- Closes a 400 V contactor and keeps fingers off live metal while cables are being connected.
- Datum: the housing's top face, 83 × 113 mm, and its centre. 2.9 mm screws enter at (0, ±38).
- Six arc chutes end level with this face and must stay down.
- Carrier: two flags, 3 × 10 mm, pass through at x = ±30 and move 7 mm.
- Power terminals at x = -30, -10 and 10, y = ±49: M8 set screws, turned with a 4 mm key, which must not get lost.
- M3 control screws at (30, ±24). M3 screws with 5.6 mm heads at (-30, 38) and (10, 38).
- Supply cores up to 25 mm² enter at the +y end, over 2 mm bars on a deck 28.5 mm down. Each needs 7.5 × 7.5 mm. Arc gas leaves there too.
- At the -y end a relay's lid lies 17.5 mm down.
- Yearly need: 20,000.

The fitter should wire the contactor with this cover on, so its openings admit tools and cores but no finger. I mould it in flame-retardant, glass-filled nylon, because arcs burn just below.

A 2 mm plate lies on the housing and holds the chutes down. Eight 7 mm holes give access to the power and control terminals. A 4 mm key passes them and an M8 set screw does not, so the set screws stay captive. Over the two M3 screws with 5.6 mm heads the holes are 5.2 mm, for the same reason: such heads may measure as little as 5.3 mm and would slip through a 5.4 mm hole.

At the supply end a 2.5 mm guard reaches down to the deck. Its three mouths are 9.5 mm high, which is the bar plus the largest core, and 7.7 mm wide at the deck. Draft narrows them to 7.5 mm at the top, which that core needs; from 7.5 mm at the deck they would narrow to 7.3 mm, 0.2 mm too tight. A slit above each mouth, 2.3 mm wide at its foot and 2.1 mm at its top, vents the arc gas. The other guard stops 16.8 mm down, 0.7 mm short of the relay's lid.

The flags' slots are 3.4 × 10.4 mm and guide the carrier's upper end.

CAD program (build123d, mm):

```python
"""Contactor cover. It stays on for wiring: a 4 mm key passes its 7 mm holes, the M8 set screws don't."""

from build123d import *

DRAFT = 0.5
PLAY = 0.2
BODY = (84, 114)
DECK_Z = 81.5
BODY_H = 110
LID_T = 2
HOOD_SCREWS = [(0, 38), (0, -38)]
PITCH = 20
*POLES, AUX_X = [(i - 1.5) * PITCH for i in range(4)]
BAR_T = 2
FIX_Y = 38
TERMINAL_Y = 49
STRIP_SCREW_Y = 24
TOWER = (15, 10)
FLAG_W = 3
FLAGS = [(POLES[0], 0), (AUX_X, 0)]
MOUTH = 7.5
KEY_HOLE = 7
GUARD_T = 2.5
TAPS = (POLES[0], POLES[2])
FIX_HOLE = 3.2
CASE_H = 90.5
SIDES, MIDDLE = (1, -1), [(0, 0)]


def boss(size, z0, z1, at=MIDDLE, r=0, end_r=0, draft=DRAFT, sides=0, mode=Mode.ADD):
    """A drafted extrusion that narrows from z0 to z1. size: a diameter, (width, height) or (x0, x1, y0, y1).
    r rounds its corners, end_r the edges at z1."""
    with BuildSketch(Plane.XY.offset(z0)) as plan:
        with Locations(*at):
            if sides:
                RegularPolygon(size / 2, sides, major_radius=False)
            elif not isinstance(size, tuple):
                Circle(size / 2)
            elif len(size) == 2:
                Rectangle(*size)
            else:
                with Locations((size[0], size[2])):
                    Rectangle(size[1] - size[0], size[3] - size[2], align=Align.MIN)
        if r:
            fillet(plan.vertices(), r)
    solid = extrude(plan.sketch, abs(z1 - z0), taper=draft, mode=Mode.PRIVATE)
    if end_r:
        solid = Compound([s.fillet(end_r, s.edges().group_by(Axis.Z)[-1]) for s in solid.solids()])
    add(solid if z1 > z0 else solid.mirror(Plane.XY.offset(z0)), mode=mode)


def pocket(size, z0, z1, at=MIDDLE, **how):
    boss(size, z0, z1, at, mode=Mode.SUBTRACT, **how)


def slab(size, z0, z1, at=MIDDLE, **how):
    boss(size, z0, z1, at, draft=0, **how)


def hole(size, z0, z1, at=MIDDLE, **how):
    pocket(size, z0, z1, at, draft=0, **how)


def grown(size, by):
    if len(size) == 2:
        return (size[0] + 2 * by, size[1] + 2 * by)
    return (size[0] - by, size[1] + by, size[2] - by, size[3] + by)


def both_ends(xs, y):
    return [(x, s * y) for x in xs for s in SIDES]


end, deck = BODY[1] / 2 - PLAY + GUARD_T / 2, DECK_Z - BODY_H
with BuildPart() as p:
    slab((BODY[0] - 1, 2 * end + GUARD_T), 0, LID_T, r=2)
    boss((BODY[0] - 6, GUARD_T), 0, deck, [(0, end)])  # finger guards
    boss((BODY[0] - 6, GUARD_T), 0, CASE_H + LID_T + 0.7 - BODY_H, [(0, -end)])
    pocket((MOUTH + PLAY, 2 * GUARD_T), deck, deck + BAR_T + MOUTH, [(x, end) for x in POLES])  # draft leaves MOUTH at the top
    pocket((2.5, 2 * GUARD_T), deck, -6, [(x, end) for x in POLES])  # arc vents
    hole(grown((FLAG_W, TOWER[1]), PLAY), 0, LID_T, FLAGS)
    hole(KEY_HOLE, 0, LID_T, both_ends(POLES, TERMINAL_Y) + both_ends([AUX_X], STRIP_SCREW_Y))
    hole(5.2, 0, LID_T, [(x, FIX_Y) for x in TAPS])  # M3 heads, 5.3 at the least, don't pass
    hole(FIX_HOLE, 0, LID_T, HOOD_SCREWS)

result = p.part
```
